I need the cross wall that stiffens a survey boat's thin plastic hull just ahead of its aft compartment. Measure from the deck's top and the hull's centreline. The hull's inner skin is 87 mm from centre at 3 mm down and 77 mm at 185 mm down, then closes in a half ellipse to 281 mm down. The wall meets the underside of a deck panel at 9 mm. Two battens run through under that panel, 9 mm wide and 12 mm deep, their outer faces 84.5 mm from centre. A 9 mm cable passes 20 mm to port and 30 mm down, threaded with its 18 mm plug on. The wall carries about 90 N from a leg foot nearby and 29 N of lift from a foam block on its aft face. Formed skins vary by a millimetre or so. The place is damp. We need 24 a year.

The loads are small and spread round the edge, so stiffness and a good bond matter more than strength. I use 6 mm marine plywood, cut by laser and varnished; it glues well and needs no tooling.

The outline follows the skin at 2 mm distance. That gap takes a bed of polyurethane, which absorbs the variation of the formed hull and keeps a hard edge from pressing a line into it. The top edge sits flat against the deck panel for gluing.

Both upper corners are notched round the battens, with 1 mm free at the side and 0.3 mm below, so that the battens run through in one length. The cable hole is 20 mm, which lets the 18 mm plug through. It leaves 11 mm of wood up to the top edge, and being high up, it passes water only once the compartment is nearly full.

The model, in FreeCAD:

```python
"""Aft bulkhead."""

import math
import FreeCAD as App
import Part
from FreeCAD import Vector

HULL_Y = 400
SHELL = 3
SEAM_INSET = 5.5  # the battens' outer faces lie so far inside the hull's outer skin, measured at its upper edge
BATTEN = (9, 12)
BULKHEAD_BED = 2
STATIONS = [(48, 14, 230), (185, 45, 250), (340, 73, 269), (570, 90, 284), (850, 94, 290), (1100, 90, 289), (1340, 75, 283), (1600, 44, 268), (1790, 13, 252)]
AFT_BULKHEAD = STATIONS[3]
PLY = 6  # deck core and bulkheads
UNDER_CORE = -SHELL - PLY
UNDER_BATTEN = UNDER_CORE - BATTEN[1]
CABLE_PORT = (20, -30, 20)  # y, z, diameter in the aft bulkhead; the motor lead's plug passes it
SIDES = (-1, 1)  # starboard, port
sin, cos = (lambda a, f=f: f(math.radians(a)) for f in (math.sin, math.cos))


def plate(face, thickness, *holes):
    """A flat piece; holes are (places, diameter)."""
    p = face.extrude(Vector(0, 0, thickness))
    for places, diameter in holes:
        for x, y in places:
            p = p.cut(Part.makeCylinder(diameter / 2, thickness + 2, Vector(x, y, -1)))
    return p


def station(half, depth, inset, top):
    """One section of the hull, inset from its skin: flared sides and an elliptical bilge."""
    bilge, low = 1.1 * half, half - min(10, half / 3)
    turn = bilge - depth
    side = [(low + (half - low) * (z - turn) / (-SHELL - turn) - inset, z) for z in (top, (top + turn) / 2, (top + 3 * turn) / 4)]
    side += [((low - inset) * cos(a), turn - (bilge - inset) * sin(a)) for a in (4, 22, 45, 68)]
    points = [Vector(y, z, 0) for y, z in [*side, (0, inset - depth), *((-y, z) for y, z in reversed(side))]]
    steps = [0, 3, 4.5, 5.7, 6.4, 7.2, 8.1]
    curve = Part.BSplineCurve()
    curve.interpolate(Points=points, Parameters=[*steps, 9, *(18 - s for s in reversed(steps))])
    return Part.Wire([curve.toShape(), Part.makeLine(points[-1], points[0])])


def hull_section(row, inset):
    """Lies flat: its x is the hull's y, its y the hull's z."""
    return Part.Face(station(*row[1:], inset, UNDER_CORE))


def bulkhead(row, *holes):
    notch = row[1] - SEAM_INSET - BATTEN[0] - 1
    p = plate(hull_section(row, SHELL + BULKHEAD_BED), PLY, *holes)
    for s in SIDES:
        corner = Vector(min(s * notch, s * HULL_Y), UNDER_BATTEN - 0.3, 0)
        p = p.cut(Part.makeBox(HULL_Y - notch, 0.3 - UNDER_BATTEN, PLY, corner))
    return p


result = bulkhead(AFT_BULKHEAD, ([CABLE_PORT[:2]], CABLE_PORT[2]))
Part.show(result)
```
